A robotic mower drives into its dock and charges through two flat contacts in its nose, one left and one right. Design that contact. Sizes run from its terminal screw: forward is toward the dock.

- It lies on a flat plastic holder whose front edge is 9.5 mm forward.
- An M3 terminal screw passes through it at the origin. Two 2.9 mm screws, 10 mm to either side, hold it down.
- The dock's sprung finger is 5 mm wide and presses with about 5 N, between 13 and 20 mm forward. The mower may arrive 12 mm off to either side.
- The other contact's origin is 70 mm away; keep at least 10 mm between the two pieces.
- 29.4 V, 1.5 A, in rain and wet grass.
- 20,000 a year; one piece for both sides is preferred.

Wet contacts under voltage corrode quickly, so I choose stainless 304 and leave it bare; at 1.5 A its higher resistance doesn't matter. It is a flat blank of 1.21 mm, pierced and cut in one stroke, then tumbled so that no burr scrapes the dock's finger.

The front edge stands 20.5 mm forward and is straight for 36 mm. A finger 12 mm off centre needs 2 x (12 + 2.5) = 29 mm. Beyond that the corners slant back at 45°, so a finger that comes in wide is led on rather than caught.

Behind the front, the plate narrows to a 30 mm neck with three 3.3 mm holes in a row. Five newtons at 11 mm beyond the holder bend it to only about 5 MPa.

The outline isn't symmetrical, but it is flat with plain holes, so turning it over gives the other side. The two then stay 22 mm apart.

The part in build123d (millimetres):

```python
"""Contact. The terminal screw's axis is at x = -228, y = 0; forward, toward the dock, is -x."""

import math
from build123d import *

SIDES = (-1, 1)
HOLDER = (-237.5, -216, 63, 99, 110)  # x0, x1, half width, bottom, top
CONTACT_W = 55
CONTACT_TIP = -248.5
CONTACT_T = 1.21
CONTACT_NOTCH_X = -241.5
STUD_X = -228  # the terminal's own screw and nut
CONTACT_HOLES = [(STUD_X, s * 10) for s in SIDES]


def tan(degrees):
    return math.tan(math.radians(degrees))


def outline(corners, grow=0, z=0):
    """The wire round anticlockwise corners (x, y, radius), moved out by grow."""
    marks = []
    for k, (x, y, r) in enumerate(corners):
        here = Vector(x, y, z)
        come = (here - Vector(*corners[k - 1][:2], z)).normalized()
        go = (Vector(*corners[(k + 1) % len(corners)][:2], z) - here).normalized()
        turn = math.atan2(come.cross(go).Z, come.dot(go))
        out = Vector(come.Y + go.Y, -come.X - go.X).normalized()
        here += out * (grow / math.cos(turn / 2))
        r = r and max(r + grow * math.copysign(1, turn), 0.5)
        leg = r * math.tan(abs(turn) / 2)
        marks.append((here - come * leg, here - out * math.copysign(r / math.cos(turn / 2) - r, turn), here + go * leg, r))
    edges = []
    for k, (start, middle, end, r) in enumerate(marks):
        edges.append(Edge.make_line(marks[k - 1][2], start))
        if r:
            edges.append(Edge.make_three_point_arc(start, middle, end))
    return Wire(edges)


def pin(at, root, tip, d, draft=0):
    """A round post or cored hole along z, d across at its tip and wider by draft toward its root."""
    plane = Plane((*at[:2], root), z_dir=(0, 0, 1 if tip > root else -1))
    length = abs(tip - root)
    return Solid.make_cone(d / 2 + length * tan(draft), d / 2, length, plane) if draft else Solid.make_cylinder(d / 2, length, plane)


def contact_outline():
    """Corners (x, y, radius) of a charging contact, about its own middle line. The notch faces the other contact."""
    half, back, (tail, neck), chamfer = CONTACT_W / 2, HOLDER[0] + 3, (-222, 15), 9.5
    outer = [(tail, neck), (back, neck), (back, half), (CONTACT_TIP + chamfer, half), (CONTACT_TIP, half - chamfer)]
    inner = [(CONTACT_TIP, chamfer - half), (CONTACT_NOTCH_X, chamfer - half + CONTACT_TIP - CONTACT_NOTCH_X), (CONTACT_NOTCH_X, -neck), (tail, -neck)]
    return [(x, y, 0.8) for x, y in outer + inner]


with BuildPart() as contact:
    extrude(Face(outline(contact_outline())), CONTACT_T, dir=(0, 0, 1))
    add([pin(at, 0, CONTACT_T, 3.3) for at in (*CONTACT_HOLES, (STUD_X, 0))], mode=Mode.SUBTRACT)

result = contact.part
```
